Between a robot's two crossing shoulder drives sits this bracket, 1,000 a year, the same for left and right if possible. From the point where the axes cross, with x outward, y back and z up, the first drive's output face is at x = -46.5 and looks outward (38 mm pilot 1.5 long, six M4 screws and four 3.5 mm pins on a 30 mm circle, and a 13.6 x 5.2 mm cable plug through the middle); the second drive points forward along y, its shoulder bearing at y = -30.5, with a 55 mm nose 7 long and four M4 screws on a 64 mm circle. All must stay within 38 mm fore and aft and clear of the torso at x = -49, a cover is screwed on top, and the arm with its load weighs 6.4 kg and pulls with 24 N m when held straight out.

Two faces at right angles make an L, milled from one block of 7075-T6. The front leg is 7 mm thick, the length of the drive's nose, with a 75 mm round end. The side leg is 9 mm thick and 56 high.

The worst case is the arm straight out sideways with the yoke turned a quarter. The weight then bends the thin front leg across its 7 mm. Where it narrows to some 57 mm, 32 mm from the centre, the moment is 24 + 6.4 × 9.81 × 0.032 = 26 N m. One of the second drive's screws sits there in the middle of the leg, and its 7.5 mm counterbore leaves 49.5 mm. With a modulus of 49.5 × 7² / 6 = 404 mm³ that is 64 MPa.

The side leg has a 15 mm hole that passes the plug, and grooves 3.5 mm deep and 6 wide lead the cores away under the cover. The screw heads are sunk in both legs.

The cover's M3 threads are cut in both the top and the bottom edge. Turned over, the same piece serves the other shoulder.

The model, in FreeCAD:

```python
"""Shoulder yoke."""

import math
import FreeCAD as App
import Part
from FreeCAD import Vector

LEAD_IN = 0.4
UNIT = {"x": Vector(1, 0, 0), "y": Vector(0, 1, 0), "z": Vector(0, 0, 1)}


def spot(axis, along, u, v):
    """A point of a sketch square to that axis. Sketches read (y, z) on x, (x, z) on y and (x, y) on z."""
    return Vector(*{"x": (along, u, v), "y": (u, along, v), "z": (u, v, along)}[axis])


def polar(radius, angle):
    return radius * math.cos(math.radians(angle)), radius * math.sin(math.radians(angle))


def circle_of(diameter, count, start):
    return tuple(polar(diameter / 2, start + 360 * k / count) for k in range(count))


def rods(axis, a, b, d, *spots):
    return [Part.makeCylinder(d / 2, abs(b - a), spot(axis, min(a, b), u, v), UNIT[axis]) for u, v in spots or [(0, 0)]]


def seat(axis, mouth, floor, d):
    """A bore for a fit, with a lead-in at its mouth."""
    way = 1 if floor > mouth else -1
    lead = Part.makeCone(d / 2 + LEAD_IN, d / 2, LEAD_IN, spot(axis, mouth, 0, 0), UNIT[axis] * way)
    return [lead] + rods(axis, mouth + way * LEAD_IN, floor, d)


NOSE_GAP, RECESS = 2.5, 1.5
PIN_PROUD = 4

# shoulder drive
DIAMETER = 74
NOSE = 55     # pilot in the link that holds the drive
PLATE = 7     # thickness of that link's ring
PILOT = 38    # pilot in the driven link
UNDER = 3.5   # the link's thickness under the output screws' heads
LINK_EYE = 15  # the hole in the driven link, which passes the next drive's plug
CLEAR, BORE = 4.5, 7.5  # M4 clearance hole and head bore

YOKE_X = (-48, -39)
YOKE_HALF = 28
ROLL_FACE = -40

front = ROLL_FACE + NOSE_GAP
back = front + PLATE

# ring outline, with hollow bends of radius 8 toward the yoke's arm
radius, bend = DIAMETER / 2 + 0.5, 8
bend_x, bend_z = -35, YOKE_HALF + bend
turn = math.degrees(math.atan2(bend_z, bend_x) - math.acos((radius + bend) / math.hypot(bend_x, bend_z)))


def on_bend(angle, side):
    x, z = polar(bend, angle)
    return Vector(bend_x - x, front, side * (bend_z - z))


x, z = polar(radius, turn)
low, high = Vector(x, front, -z), Vector(x, front, z)
bend_high = [on_bend(angle, 1) for angle in (turn, (turn + 90) / 2, 90)]
bend_low = [on_bend(angle, -1) for angle in (90, (turn + 90) / 2, turn)]
corner_high, corner_low = Vector(-44, front, YOKE_HALF), Vector(-44, front, -YOKE_HALF)
ring = Part.Wire([
    Part.Arc(low, Vector(radius, front, 0), high).toShape(),
    Part.LineSegment(high, bend_high[0]).toShape(),
    Part.Arc(*bend_high).toShape(),
    Part.LineSegment(bend_high[2], corner_high).toShape(),
    Part.LineSegment(corner_high, corner_low).toShape(),
    Part.LineSegment(corner_low, bend_low[0]).toShape(),
    Part.Arc(*bend_low).toShape(),
    Part.LineSegment(bend_low[2], low).toShape(),
])
part = Part.Face(ring).extrude(Vector(0, PLATE, 0))
arm = Part.makeBox(YOKE_X[1] - YOKE_X[0], 30 - front, 2 * YOKE_HALF, Vector(YOKE_X[0], front, -YOKE_HALF))
part = part.fuse(arm).removeSplitter()

# the pilot bore and the screws that hold the roll drive
mount_spots = circle_of(64, 4, 0)
tools = seat("y", back, front, NOSE)
tools += rods("y", front + 4, back, CLEAR, *mount_spots)
tools += rods("y", front, front + 4, BORE, *mount_spots)
part = part.cut(tools)

# the pilot recess, the screws, the pins and the cable hole on the pitch drive's output
output = YOKE_X[0] + RECESS
out_spots = circle_of(30, 6, 30)
pin_spots = [polar(15, angle) for angle in (60, 120, 240, 300)]
tools = seat("x", YOKE_X[0], output, PILOT)
tools += rods("x", output, output + UNDER, CLEAR, *out_spots)
tools += rods("x", output + UNDER, YOKE_X[1], BORE, *out_spots)
tools += rods("x", output, YOKE_X[1], LINK_EYE)
tools += rods("x", output, output + PIN_PROUD + 1, 3.5, *pin_spots)
part = part.cut(tools)

# cable way
way_x = YOKE_X[1] - 3.5
cable_way = Part.makeBox(3.5, 21.5, 6, Vector(way_x, 0, -3)).multiFuse([
    Part.makeBox(3.5, 6, 20, Vector(way_x, 18.5, -10)),
    *rods("x", way_x, YOKE_X[1], 6, (21.5, -10), (21.5, 10)),
]).removeSplitter()
part = part.cut(cable_way)

# threads for the shoulder cap's M3x8 screws, drilled four pitches past their tips
cap_spots = ((-43, -20), (-43, 20))
thread_end = YOKE_HALF + 2.5 - (8 + 4 * 0.5)
part = part.cut(rods("z", thread_end, YOKE_HALF, 3, *cap_spots) + rods("z", -YOKE_HALF, -thread_end, 3, *cap_spots))

result = part.removeSplitter()
Part.show(result)
```
